- Link between joints 3 and 4 of a robot arm. Datum: joint 3's axis is y; joint 4's axis runs along z at x = 77.5, y = 0.
- Joint 3 turns it by a 72 mm round flange, y = 60.5 to 72, with six radial M4 threads at y = 66.5. A fixed band, 82 mm inside, surrounds this place up to y = 70.75.
- It holds joint 4's cartridge, which faces -z with its face at z = -158.5: 72 mm across for 30 mm, 68 mm to 70 mm back, then 56 mm with wiring to 98 mm back. Six radial M4 threads at z = -136.5.
- A two-part band, 82 mm inside and 84 outside, covers z = -129 to -170; four M2.5 screws at z = -151.5.
- Loose wires run from joint 3's axis to the back of joint 4.
- Peak torque 70 N m at either joint.
- Visible, splashed, wiped daily; 120 a year.

The wires need a hollow that turns a corner between two skew axes, and 120 a year won't pay for a die. So the elbow is sand-cast in A356 round a core that is held through both open ends, then bored, turned, drilled and powder-coated.

The wall is 4 mm, for the mould to fill. The body is flattest where it crosses over, an oval of about 83 × 29 mm with a section modulus of 4,500 mm³: bent the flat way, 70 N m makes 70,000 / 4,500 = 16 MPa there, a fifth of what even untreated A356 yields at. Solid rings stay at both ends, where the 72 mm seats are bored. Six countersunk M4 screws at each seat share the torque: 70 / (0.036 × 6) = 324 N each.

At joint 3 the cuff is 79.5 mm outside, which leaves 1.25 mm to the fixed band; an as-cast surface needs that much. At joint 4 a collar, turned to 82 mm after casting, carries the band, so the band lies flush with the 84 mm skin. The body rises past joint 3's end, crosses over and comes down round joint 4.

The part in build123d (millimetres):

```python
"""Elbow."""

import functools
import math
from typing import NamedTuple
from build123d import *

BASE_TO_J2 = 267
UPPER_ALONG, UPPER_ACROSS = 284.5, 53.5
FORE_ALONG, FORE_ACROSS = 342.5, 77.5
WRIST_ALONG, WRIST_ACROSS = 97, 76


class Size(NamedTuple):
    """One size of joint cartridge. Its z runs toward the output, from 0 at the face of the output bearing."""
    name: str
    skin: float  # barrel and band
    fit: float  # housing and output flange in their links
    fit_length: float
    tail: float  # housing round the motor
    bearing: float  # crossed-roller bearing: outside, race, width, screw circle
    race: float
    bearing_width: float
    bearing_circle: float
    reducer: int  # strain-wave set: size, circular spline's outside, width, screw circle and count of screws
    spline: float
    spline_width: float
    spline_circle: float
    spline_screws: int
    cup: float  # flexspline: outside, length, boss, pilot bore, screw circle, and its screws' count, size and length
    cup_length: float
    boss: float
    pilot: float
    boss_circle: float
    boss_screws: int
    boss_screw: int
    boss_screw_length: int
    stack: float  # motor: length of the laminations, rotor's outside
    rotor: float
    link_screw: int
    rated: float  # N m at the joint
    peak: float
    slip: float  # N m at the rotor, where the brake's hub slips


LARGE = Size("Large", 94, 82, 30, 78, 70, 54, 12, 63, 20, 70, 7.5, 62, 12, 51, 26, 35, 16, 25, 8, 5, 25, 14, 42, 4, 50, 100, 1)
MEDIUM = Size("Medium", 84, 72, 30, 68, 62, 46, 10, 55, 17, 60, 6.5, 54, 12, 43, 23, 30, 13, 21, 6, 5, 20, 12, 36, 4, 32, 70, 0.6)
SMALL = Size("Small", 75, 63, 36, 58, 55, 39, 10, 48, 14, 50, 6, 44, 6, 36, 21, 26, 12, 18, 6, 4, 20, 8, 30, 3, 14, 36, 0.3)
JOINT_SIZES = [LARGE, LARGE, MEDIUM, MEDIUM, SMALL, SMALL]
BANDS = [(111, 155), (33, 77), (30, 72), (129, 171), (-17, -7), (35, 70)]
OUTPUT_FRONT = 12.5  # front of the output flange
FACES = [BANDS[k][1] - OUTPUT_FRONT for k in range(4)] + [10, BANDS[5][1]]
BAND_THICK = 1
CAST_GAP = 1.25  # between a band and the as-cast cuff and step that turn in it
HOUSING_SCREW_Z, OUTPUT_SCREW_Z = -22, 7  # rings of radial screws
RING = [30 + 60 * k for k in range(6)]
HOUSING_RING = [a + 15 for a in RING]
WRIST_RING = RING[1:5]  # the wrist's side toward J6 has no wall for screws
BAND_SCREW = 55  # either side of a band half's middle
CLOCKS = [0, 15, 42, 180, 165, 120]  # each driver's inlet faces the lead that comes to it, and a key reaches every screw
CUFF_CLOCKS = [0, 30, -13, 0, 0, 0]  # the screws straddle the barrel next to them
BAND_CLOCKS = [0, -15, 28, 0, 125, 150]
THROAT, LEAD_IN = 3, 0.5
WALL = 4
SHOULDER_ROWS = [((-112, 47), (-112, -47), 0, 0, 47, 2), ((-96, 47), (-92, -47), 7, 8, 47, 2), ((-68, 33), (-52, -46), 9, 14, 43, 2),
                 ((-47, 19), (47, -57), 7, 40, 47, 2.2), ((-47, 33), (47, 33), 0, 0, 47, 2)]
UPPER_BARREL, UPPER_BEND, UPPER_SWEEP = 108, 206, 22
UPPER_ANGLE = math.atan2(UPPER_ACROSS, UPPER_ALONG - UPPER_BEND)
UPPER_END = UPPER_BEND + math.hypot(UPPER_ACROSS, UPPER_ALONG - UPPER_BEND)
UPPER_ROWS = [((-47, 77), (47, 77), 0, 0, 47, 2), ((-47, 123), (47, 86), 26, 4, 47, 2.2), ((UPPER_BARREL + 46, 118), (UPPER_BARREL - 46, 86), 26, 8, 46, 2.2),
              ((UPPER_BARREL + 46, 46), (UPPER_BARREL - 46, -38), 8, 35, 46, 2), ((UPPER_BEND, 46), (UPPER_BEND, -37), 22, 22, 45, 2), ((UPPER_END - 51, 12), (UPPER_END - 50, -44), 3, 12, 38, 2),
              ((UPPER_END - 42, 6), (UPPER_END - 20, -71), 4, 20, 42, 2), ((UPPER_END - 42, 18), (UPPER_END + 42, -71), 3, 32, 42, 2.1), ((UPPER_END - 42, 30), (UPPER_END + 42, 30), 0, 0, 42, 2)]
ELBOW_BARREL = 83
ELBOW_SPAN, ELBOW_ANGLE = math.hypot(FORE_ACROSS, ELBOW_BARREL), math.atan2(FORE_ACROSS, ELBOW_BARREL)
ELBOW_END = ELBOW_SPAN + BANDS[3][0] - ELBOW_BARREL
ELBOW_ROWS = [((-42, 72), (42, 72), 0, 0, 42, 2), ((-42, 111), (42, 78), 23, 3, 42, 2.2), ((ELBOW_SPAN + 41, 100), (ELBOW_SPAN - 41, 75), 23, 8, 41, 2.2),
              ((ELBOW_SPAN + 41, 60), (ELBOW_SPAN - 41, 36), 3, 3, 41, 2), ((ELBOW_SPAN + 41, 42), (ELBOW_SPAN - 41, -42), 3, 33, 41.5, 2), ((ELBOW_END, 42), (ELBOW_END, -42), 0, 0, 42, 2)]
FOREARM_ROWS = [((BANDS[3][1] - FORE_ALONG, 42), (BANDS[3][1] - FORE_ALONG, -42), 0, 0, 42, 2), ((-142, 42), (-139, -42), 14, 14, 42, 2), ((-100, -44), (-89, -87), 28, 27, 34, 2.2),
                ((-37.5, -54), (37.5, -87), 8, 26, 37.5, 2.4), ((-37.5, -17), (37.5, -17), 0, 0, 37.5, 2)]
WRIST_ROWS = [((-37.5, -6.5), (37.5, -6.5), 0, 0, 37.5, 2), ((-37.5, 57), (37.5, 0), 20, 3, 37.5, 2.2), ((56, 37), (56, -5), 8, 6, 32, 2.2), ((78, 27), (78, -5), 0, 0, 26, 2)]
WRIST_BACK, WRIST_ROUND, DRAFT = 38, 22, 1
SIDE = Vector(0, 1, 0)


def rail(points, reaches, inset):
    """The four control points of the arc at each corner of a rail that is moved inward by inset."""
    spots = [Vector(*p) for p in points]
    ways = [(b - a).normalized() for a, b in zip(spots, spots[1:])]
    corners = []
    for spot, reach, before, after in zip(spots, reaches, [ways[0], *ways], [*ways, ways[-1]]):
        half = math.atan2(before.cross(after).Z, before.dot(after)) / 2
        middle = (before + after).normalized()
        spot = spot + Vector(-middle.Y, middle.X) * (inset / math.cos(half))
        reach = max(reach - inset * math.tan(half), 2) if reach else 0
        slack = reach * (1 - 4 / 3 * math.cos(half) / (1 + math.cos(half)))
        corners.append([spot - before * reach, spot - before * slack, spot + after * slack, spot + after * reach])
    return corners


def quarters(centre, high, wide, n, turned=0.0):
    """The twelve control points of a section: four arcs of fullness n, where 2 is a circle and 6 nearly a square."""
    handle = (8 * 2 ** (-1 / n) - 4) / 3
    spokes = [high * math.cos(turned + k * math.pi / 2) + wide * math.sin(turned + k * math.pi / 2) for k in range(5)]
    return [centre + p for u, v in zip(spokes, spokes[1:]) for p in (u, u + v * handle, v + u * handle)]


def skinned(spans):
    """A solid through spans of four control sections each, closed flat at both ends."""
    arcs = [[(3 * q + i) % 12 for i in range(4)] for q in range(4)]
    sides = [Face.make_bezier_surface([[tuple(ring[i]) for i in arc] for ring in span]) for span in spans for arc in arcs]
    ends = [Face(Wire([Edge.make_bezier(*(ring[i] for i in arc)) for arc in arcs])) for ring in (spans[0][0], spans[-1][-1])]
    return Solid(Shell(sides + ends)).fix()


def flowing(rows, course, wall=0.0):
    """A link lofted through sections that fan round its corners. course lays the rails out in plan; with wall it is the room inside."""
    rails = [rail([r[k] for r in rows], [r[k + 2] for r in rows], wall * way) for k, way in ((0, -1), (1, 1))]
    for corners in rails:
        for end, step in ((0, 1), (-1, -1)):
            way = (corners[end + step][1] - corners[end][1]).normalized()
            corners[end] = [corners[end][1] + way * (step * lag) for lag in ((0, 0, -1, 0) if step > 0 else (0, 1, 0, 0))]

    def ring(p, q, k):
        middle, way, turned = course((p.X + q.X) / 2, k)
        return quarters(middle + SIDE * ((p.Y + q.Y) / 2), way * ((p.X - q.X) / 2) + SIDE * ((p.Y - q.Y) / 2), way.cross(SIDE) * (rows[k][4] - wall), rows[k][5], turned)

    bends = [[ring(p, q, k) for p, q in zip(a, b)] for k, (a, b) in enumerate(zip(*rails))]
    spans = []
    for before, after in zip(bends, bends[1:]):
        runs = [(b - a).length for a, b in zip(before[3], after[0])]
        handles = []
        for end, inner in ((before[3], before[2]), (after[0], after[1])):
            reach = min(run / 2.5 / (e - i).length for run, e, i in zip(runs, end, inner))
            handles.append([e + (e - i) * reach for e, i in zip(end, inner)])
        spans += [before, [before[3], *handles, after[0]]]
    return skinned(spans[1:])


def straight(way):
    return lambda along, row: (Vector(way) * along, Vector(way), 0)


def upper_course(along, row):
    """Straight from J2, then swept toward J3."""
    first, second = Vector(0, 0, 1), Vector(math.sin(UPPER_ANGLE), 0, math.cos(UPPER_ANGLE))
    f = min(max((along - UPPER_BEND + UPPER_SWEEP) / (2 * UPPER_SWEEP), 0), 1)
    way = (first * (1 - f) + second * f).normalized()
    swept = first * (UPPER_BEND - UPPER_SWEEP * (1 - f) ** 2) + second * (UPPER_SWEEP * f * f)
    return swept + way * (along - UPPER_BEND - UPPER_SWEEP * (2 * f - 1)), way, 0


def elbow_course(along, row):
    """From J3 to the barrel, then along J4."""
    bridge, down = Vector(FORE_ACROSS, 0, -ELBOW_BARREL).normalized(), Vector(0, 0, -1)
    return (bridge * along, bridge, 0) if row <= 3 else (bridge * ELBOW_SPAN + down * (along - ELBOW_SPAN), down, ELBOW_ANGLE)


def section(points):
    """A half section (radius, z) to revolve about z."""
    return Plane.XZ * Face(Wire.make_polygon(points))


def steps(start, *stages):
    """One side of a turned section from z = start: each stage is (diameter, z where it ends)."""
    points = []
    for d, end in stages:
        points += [(d / 2, start), (d / 2, end)]
        start = end
    return points


def broken(points, *corners, by=LEAD_IN):
    """The outline with the numbered corners chamfered."""
    out = []
    for k, p in enumerate(points):
        if k in [c % len(points) for c in corners]:
            for q in (points[k - 1], points[(k + 1) % len(points)]):
                f = by / math.dist(p, q)
                out.append((p[0] + (q[0] - p[0]) * f, p[1] + (q[1] - p[1]) * f))
        else:
            out.append(p)
    return out


CLEARANCE = {2: 2.4, 2.5: 2.9, 3: 3.4, 4: 4.5, 5: 5.5, 6: 6.6, 8: 9, 10: 11}
PITCH = {2: 0.4, 2.5: 0.45, 3: 0.5, 4: 0.7, 5: 0.8, 6: 1, 8: 1.25, 10: 1.5}
SUNK = 0.3  # countersunk heads lie this far under a curved face


class Bore(NamedTuple):
    """A drilled hole: its mouth, the way in, diameter and depth; tapped so deep, countersunk so wide, reamed, or flat at the bottom."""
    at: Vector
    way: Vector
    d: float
    depth: float
    tapped: float = 0
    sink: float = 0
    reamed: bool = False
    flat: bool = False


def polar(circle, angles, z=0.0):
    return [Vector(circle / 2, 0, z).rotate(Axis.Z, a) for a in angles]


def radial(outside, angles, z, *sizes, **more):
    return [Bore(p, -Vector(p.X, p.Y).normalized(), *sizes, **more) for p in polar(outside, angles, z)]


def moved(place, bores):
    return [b._replace(at=spot_of(place, b.at), way=way_of(place, b.way)) for b in bores]


def sink_for(d, under=0.0):
    return round(2.24 * d + 2 * under + 0.05, 1)


def drill(bores, lip=-0.3):
    """The solids to subtract from a piece for its holes. A thread stands at its major diameter, with the tap drill running on below it; a countersink's cone begins lip under the mouth."""
    tools = []
    for b in bores:
        core = (b.d - PITCH[b.d] if b.tapped else b.d) / 2
        mouth = [(b.sink / 2 - lip, -1), (b.sink / 2 - lip, lip), (b.d / 2, (b.sink - b.d) / 2)] if b.sink else [(b.d / 2, -1)]
        thread = [(b.d / 2, b.tapped), (core, b.tapped)] if 0 < b.tapped < b.depth else []
        last = core if thread else b.d / 2
        outline = [(0, -1), *mouth, *thread, (last, b.depth), (0, b.depth + (0 if b.flat else 0.6 * core))]
        tools.append(Plane(b.at, z_dir=b.way) * Solid.revolve(section(outline), 360, Axis.Z))
    return tools


def way_of(place, direction):
    return (place * Pos(direction)).position - place.position


def spot_of(place, point):
    return (place * Pos(point)).position


def axis_frame(origin, z, x=(1, 0, 0)):
    return Plane(origin, x_dir=x, z_dir=z).location


SEATS = [axis_frame((0, 0, FACES[0]), (0, 0, 1)), axis_frame((0, FACES[1], 0), (0, 1, 0)), axis_frame((UPPER_ACROSS, FACES[2], UPPER_ALONG), (0, 1, 0)),
        axis_frame((FORE_ACROSS, 0, -FACES[3]), (0, 0, -1)), axis_frame((0, FACES[4], 0), (0, 1, 0)), axis_frame((WRIST_ACROSS, 0, -FACES[5]), (0, 0, -1))]
HELD = [seat * Rot(0, 0, clock) for seat, clock in zip(SEATS, CLOCKS)]
TURNED = [axis_frame((0, 0, FACES[0] - BASE_TO_J2), (0, 0, 1)), axis_frame((0, FACES[1], 0), (0, 1, 0)), axis_frame((0, FACES[2], 0), (0, 1, 0)),
          axis_frame((0, 0, FORE_ALONG - FACES[3]), (0, 0, -1)), axis_frame((0, FACES[4], 0), (0, 1, 0)), axis_frame((0, 0, WRIST_ALONG - FACES[5]), (0, 0, -1))]


def band_span(j):
    return tuple(v - FACES[j] for v in BANDS[j])


def socket_mouth(j):
    """The end of the link that holds cartridge j."""
    return min(band_span(j)[1] - 0.5, 0)


def band_screw_z(j):
    return HOUSING_SCREW_Z if j == 4 else -7


def band_screws(j):
    return [BAND_CLOCKS[j] + half + side * BAND_SCREW for half in (0, 180) for side in (-1, 1)]


def socket_collar(j):
    s = JOINT_SIZES[j]
    return section(broken([(0, band_span(j)[0]), *steps(band_span(j)[0], (s.skin - 2 * BAND_THICK, socket_mouth(j))), (0, socket_mouth(j))], 2))


def socket_bore(j):
    s, mouth = JOINT_SIZES[j], socket_mouth(j)
    return section([(0, mouth), (s.fit / 2 + LEAD_IN, mouth), *steps(mouth - LEAD_IN, (s.fit, -s.fit_length), (s.tail + 1, -s.fit_length - THROAT - 1)), (0, -s.fit_length - THROAT - 1)])


def socket_holes(j):
    s = JOINT_SIZES[j]
    outside, wall = s.skin - 2 * BAND_THICK, (s.skin - s.fit) / 2
    return (radial(outside, HOUSING_RING, HOUSING_SCREW_Z, CLEARANCE[s.link_screw], wall, sink=sink_for(s.link_screw, SUNK))
            + radial(outside, band_screws(j), band_screw_z(j), 2.5, wall + 1, tapped=wall + 1))


def cuff_mouth(j):
    """The end of the link that cartridge j turns."""
    return band_span(j)[1] + 0.5 if j == 4 else 1


def cuff_outside(j):
    return JOINT_SIZES[j].skin - (0 if j == 4 else 2 * (BAND_THICK + CAST_GAP))


def cuff_collar(j):
    return section([(0, cuff_mouth(j)), *steps(cuff_mouth(j), (cuff_outside(j), OUTPUT_FRONT)), (0, OUTPUT_FRONT)])


def cuff_bore(j):
    s, mouth = JOINT_SIZES[j], cuff_mouth(j)
    skirt = [(s.fit + 1, 1)] if j == 4 else []
    first = s.fit + len(skirt)
    return section([(0, mouth), (first / 2 + LEAD_IN, mouth), *steps(mouth + LEAD_IN, *skirt, (s.fit, OUTPUT_FRONT), (s.fit - 3, OUTPUT_FRONT + THROAT + 1)), (0, OUTPUT_FRONT + THROAT + 1)])


def cuff_holes(j):
    s = JOINT_SIZES[j]
    return radial(cuff_outside(j), [a + CUFF_CLOCKS[j] for a in (WRIST_RING if j == 4 else RING)], OUTPUT_SCREW_Z, CLEARANCE[s.link_screw], (cuff_outside(j) - s.fit) / 2 + 1, sink=sink_for(s.link_screw, SUNK))


def link_holes(k):
    """The radial holes of link k, which lies between cartridges k - 1 and k."""
    return moved(TURNED[k - 1], cuff_holes(k - 1)) + moved(HELD[k], socket_holes(k))


def turn_about(place, profile, mode=Mode.ADD):
    return dict(profiles=place * profile, axis=Axis(place), mode=mode)


LINKS = {1: (SHOULDER_ROWS, straight((0, 0, 1))), 2: (UPPER_ROWS, upper_course), 3: (ELBOW_ROWS, elbow_course), 4: (FOREARM_ROWS, straight((0, 0, -1))), 5: (WRIST_ROWS, straight((1, 0, 0)))}


def wrist_barrel(wall=0.0):
    """Half section of the barrel round J6, drafted both ways from the wrist's middle plane."""
    slope, mouth = math.tan(math.radians(DRAFT)), -BANDS[5][0]
    r, back, rounded = SMALL.skin / 2 - wall, WRIST_BACK - wall, WRIST_ROUND - wall
    widest, end = r - mouth * slope, (FACES[5] - SMALL.fit_length - THROAT) * -1 if wall else mouth
    with BuildSketch(Plane.XZ) as half:
        Polygon((0, end), (r, end), (widest, 0), (widest - back * slope, back), (0, back), align=None)
        fillet(half.vertices().group_by(Axis.Y)[-1].sort_by(Axis.X)[-1], rounded)
    return half.sketch


def seat_ring(s, mouth, back, slope=1):
    """The solid ring at a link's end; its back runs out into the wall on a slope."""
    inner, outer = s.fit / 2 - 1, s.skin / 2 - 1.5
    return section([(0, mouth), (outer, mouth), (outer, back + math.copysign(slope * (outer - inner), back - mouth)), *[(inner, back)] * slope, (0, back)])


@functools.cache
def link_skin(k, wall=0.0):
    """The smooth outside of link k, or with wall the room inside it."""
    with BuildPart() as skin:
        add(flowing(*LINKS[k], wall))
        if k == 5:
            revolve(**turn_about(Pos(WRIST_ACROSS, 0, 0), wrist_barrel(wall)))
        if wall:  # solid rings stay for both seats
            revolve(**turn_about(TURNED[k - 1], seat_ring(JOINT_SIZES[k - 1], cuff_mouth(k - 1) - 2, OUTPUT_FRONT + THROAT, slope=k < 5), Mode.SUBTRACT))  # in the wrist the lead crosses the ring
            if k < 5:
                revolve(**turn_about(HELD[k], seat_ring(JOINT_SIZES[k], 1, -JOINT_SIZES[k].fit_length - THROAT), Mode.SUBTRACT))
    return skin.part


k = 3

with BuildPart() as casting:
    add(link_skin(k))
    if k < 5:
        revolve(**turn_about(TURNED[k - 1], cuff_collar(k - 1)))
    revolve(**turn_about(HELD[k], socket_collar(k)))
    add(link_skin(k, WALL), mode=Mode.SUBTRACT)
    revolve(**turn_about(TURNED[k - 1], cuff_bore(k - 1), Mode.SUBTRACT))
    revolve(**turn_about(HELD[k], socket_bore(k), Mode.SUBTRACT))
    add(drill(link_holes(k)), mode=Mode.SUBTRACT)

result = casting.part
```
